- Shuts a lithium pack under a toy quadcopter so that only a tool gets it out; 100,000 a year.
- Origin: the hull's flat underside, centre; x aft, z up. The table is at z −14.5.
- Pack: 33.5 × 17 × 7.5 mm, front at x −18.8, top at z 0. It can swell by a tenth, and its foam needs 1.75 mm below and behind. Two 1.2 mm leads leave the back at y ±6.9, z −1.8.
- Two 1.4 mm screws at (0, ±12), each in a 3.7 mm socket 1.4 deep.
- Motor plugs hang from y ±10.5 outward, x ±3 to ±7.5.
- An infrared emitter at (−22.8, −2) and a receiver at (−22.8, 2) look down from z −0.75. Light off this part must not reach the receiver.
- A pressure sensor breathes through hull slots at y ±7.9.

The pack needs a closed box with two screws and no latch. I mould it in black ABS with 1 mm walls. Inside it is 18 mm wide and 9.25 deep, which leaves the foam its 1.75 mm under a 7.5 mm cell. A tenth of swelling takes 0.75 of that. The bottom stays 4.25 mm off the table.

The screws go through two ears 4.2 mm wide, narrow enough to pass between the motor plugs. A 3.5 mm spigot on each ear enters the hull's socket and locates the cover.

Two notches in the rear rim, 4.1 mm deep, let the leads drop in from above, so the pack goes in with its plug on. Four slots in the floor let air through to the pressure sensor.

The bay's front wall would shine in the emitter's light. A fin about 1 mm thick runs forward from it at y 0, between emitter and receiver, and hides the lit half.

The part in build123d (millimetres):

```python
"""Belly cover. Here z = 0 is the table, so the hull's underside lies at z = 14.5."""

from build123d import *

DRAFT = 1  # degrees, on the bay's walls; the notches have twice as much
DOWN = (Align.CENTER, Align.CENTER, Align.MAX)
SEAM = 21  # top of the hull
HULL_Z = 14.5
HULL_WALL = 0.9
CLEAR_D = 1.6
SPIGOT_D = 3.5
BOSS_Z = 16.8  # top of the ledges in the hull over the spigots' sockets
SEAT_Z = BOSS_Z - HULL_WALL
BELLY_SCREWS = [(0, 12), (0, -12)]
LEAD_T = 0.5
SLEEVE_D = 4
SLEEVE_L = 6.2
DOWN_EYE_X = -22.8
BOARD_T = 0.8
BOARD_TOP = SEAM - LEAD_T / 2  # top of the circuit board from which the emitter and receiver hang
BOARD_Z = BOARD_TOP - BOARD_T
CELL_T = 7.5
CELL_W = 17
CELL_L = 30
CELL_BOARD_L = 3.5
CELL_WIRE = 1.2
PACK_L = CELL_L + CELL_BOARD_L
CELL_X, CELL_Z = -18.8, HULL_Z - CELL_T
CUSHION_T = 2.5
CUSHION_ROOM = 0.7 * CUSHION_T
BAY_FRONT, BAY_REAR, BAY_Z, BAY_W, BAY_WALL = CELL_X, CELL_X + PACK_L + CUSHION_ROOM, CELL_Z - CUSHION_ROOM, CELL_W + 1, 1
CELL_LEAD_Y = 6.9
NOTCH_W = 1.7
NOTCH_H = 4.1
FIN_T, FIN_TIP, FIN_FOOT = 1.1, DOWN_EYE_X - SLEEVE_D / 2 - 0.2, DOWN_EYE_X + 0.8  # a fin hides the lit side of the bay's front from the receiver that looks down
FIN_TOP = BOARD_Z - SLEEVE_L - 0.15
EAR_D = 4.2
VENT_L, VENT_W, VENT_Y, VENT_PITCH = 12, 2.4, 5.6, 15


def turned(profile):
    """A solid of revolution about Z from (radius, height) corners; a third number rounds that corner."""
    with BuildPart() as solid:
        with BuildSketch(Plane.XZ) as section:
            with BuildLine():
                Polyline(*[corner[:2] for corner in profile], close=True)
            make_face()
            for r, z, radius in (corner for corner in profile if len(corner) == 3):
                fillet(section.vertices().sort_by_distance((r, z, 0))[0], radius)
        revolve(axis=Axis.Z)
    return solid.part


def bay_body(inset):
    """The battery bay's outside, or with an inset the room in it; open at the top."""
    wall = BAY_WALL - inset
    with BuildPart() as bay:
        with BuildSketch(Plane.XY.offset(BAY_Z - wall)):
            with Locations((BAY_FRONT - wall, 0)):
                RectangleRounded(BAY_REAR - BAY_FRONT + 2 * wall, BAY_W + 2 * wall, 1 + wall, align=(Align.MIN, Align.CENTER))
        extrude(amount=HULL_Z - BAY_Z + wall, taper=-DRAFT)
        fillet(bay.edges().group_by(Axis.Z)[0], 0.8 + wall)
    return bay.part


def lead_notches():
    """Two round-bottomed notches in the bay's rear wall."""
    with BuildPart() as cuts:
        with BuildSketch(Plane.YZ.offset(BAY_REAR - 0.2)) as section:
            with Locations((CELL_LEAD_Y, HULL_Z - NOTCH_H), (-CELL_LEAD_Y, HULL_Z - NOTCH_H)):
                Trapezoid(NOTCH_W + 0.2, NOTCH_H, 90 + 2 * DRAFT, align=(Align.CENTER, Align.MIN))
            fillet(section.vertices().group_by(Axis.Y)[0], CELL_WIRE / 2)
        extrude(amount=2 * BAY_WALL)
    return cuts.part


with BuildPart() as cover:
    add(bay_body(0))
    with BuildSketch(Plane.XY.offset(HULL_Z)):
        for x, y in BELLY_SCREWS:
            SlotCenterPoint((x * 0.8, y * 0.8), (x, y), EAR_D)
    extrude(amount=-BAY_WALL)
    for tip, z, thick in ((FIN_FOOT, BAY_Z, FIN_T - 0.2), (FIN_TIP, FIN_TOP, FIN_T)):
        with BuildSketch(Plane.XY.offset(z)):
            with Locations((tip, 0)):
                Rectangle(BAY_FRONT - BAY_WALL / 2 - tip, thick, align=(Align.MIN, Align.CENTER))
    loft()
    add(bay_body(BAY_WALL), mode=Mode.SUBTRACT)
    add(lead_notches(), mode=Mode.SUBTRACT)
    with Locations(*BELLY_SCREWS):
        add(turned([(0, HULL_Z), (SPIGOT_D / 2, HULL_Z), (SPIGOT_D / 2, SEAT_Z - 0.3), (SPIGOT_D / 2 - 0.1, SEAT_Z), (0, SEAT_Z)]))
        with Locations((0, 0, SEAT_Z)):
            Cylinder(CLEAR_D / 2, SEAT_Z - HULL_Z + BAY_WALL, align=DOWN, mode=Mode.SUBTRACT)
    with BuildSketch(Plane.XY.offset(BAY_Z)):
        with Locations(((BAY_FRONT + BAY_REAR) / 2, 0)), GridLocations(VENT_PITCH, 2 * VENT_Y, 2, 2):
            SlotOverall(VENT_L, VENT_W)
    extrude(amount=-BAY_WALL, mode=Mode.SUBTRACT)

result = cover.part
```
